The station's roof has a folded aluminium skirt, 2 mm thick, on each side. Its lower edge needs an inward flange, to fix the skirt to the frame and the lining to the skirt.

Measure y inward from the skirt's inner face, x from the middle of the side, z up from the skirt's lower edge.
- Frame brackets rest on the flange at z 2. They have M5 threads at y 82, x ±670, and on the camera's side also at x 0. On the other side, water must be able to drain there.
- The lining lies underneath at z 0 and is also screwed to the flange at y 82, x ±340, with 4.2 mm tapping screws.
- On one side a camera's arm hangs from the flange by two such screws at y 14, x ±35. Each pulls with up to 105 N in a storm.
- The neighbouring skirts stand at x ±873.

Rain and sun. 120 a year.

The flange has to reach 82 mm inward from the skirt and also give a firm hold along it. An unequal aluminium angle, 100 x 20 x 2 mm, does both. Its wide leg passes the fixing row by 18 mm, and its 20 mm leg lies against the skirt, where it is stitch-welded. Folding the flange onto the skirt itself would add another bend to an already large folded sheet.

The angle is 6063, sawn to 1,744 mm, which leaves 1 mm to the neighbouring skirt at each end. Three 6 mm holes let the M5 screws pass up into the brackets, with a little play for alignment; on the side without a camera the middle one is the drain. The lining's two holes and the camera's pair are 3.3 mm, so the 4.2 mm tapping screws cut their own threads in the 2 mm leg. Both sides get the camera's holes, so that one piece fits left and right.

The model, in CadQuery:

```python
"""Side ledge."""

import cadquery as cq

SIDES = (1, -1)
RIM_T = 2
RIM_END = 875
RIM_SIDE = 930
TRIM_T = 2
RIM_LEDGES = {"End": (50, 20), "Side": (100, 20)}
BEAM_AT = 670
BRACKET_SCREW = 846
SOFFIT_SCREWS = (-340, 340)

RIM_BOLTS = [(x, BRACKET_SCREW) for x in (BEAM_AT, 0, -BEAM_AT)]  # the middle hole takes the camera's arm, or drains the rim
ARM_SCREWS = [(s * 35, RIM_SIDE - 16) for s in SIDES]
RIM_SCREWS = [(x, BRACKET_SCREW) for x in SOFFIT_SCREWS]
RIMS = {"End": (RIM_END, RIM_SIDE), "Side": (RIM_SIDE, RIM_END)}  # how far it stands out, and its neighbours


def ledge_holes(own, other):
    """Diameters and places, from the fascia inward."""
    return [(d, [(x, own - RIM_T - y) for x, y in places]) for d, places in ((6, RIM_BOLTS), (3.3, RIM_SCREWS + ARM_SCREWS * (own > other)))]


def angle_bar(width, height, half, t=TRIM_T):
    return (
        cq.Workplane("YZ")
        .polyline([(0, 0), (width, 0), (width, t), (t, t), (t, height), (0, height)])
        .close()
        .extrude(half, both=True)
    )


kind = "Side"
half = RIM_END - RIM_T - 1

ledge = angle_bar(*RIM_LEDGES[kind], half)
for d, places in ledge_holes(*RIMS[kind]):
    ledge = ledge.cut(cq.Workplane("XY").pushPoints(places).circle(d / 2).extrude(TRIM_T))

result = ledge
```
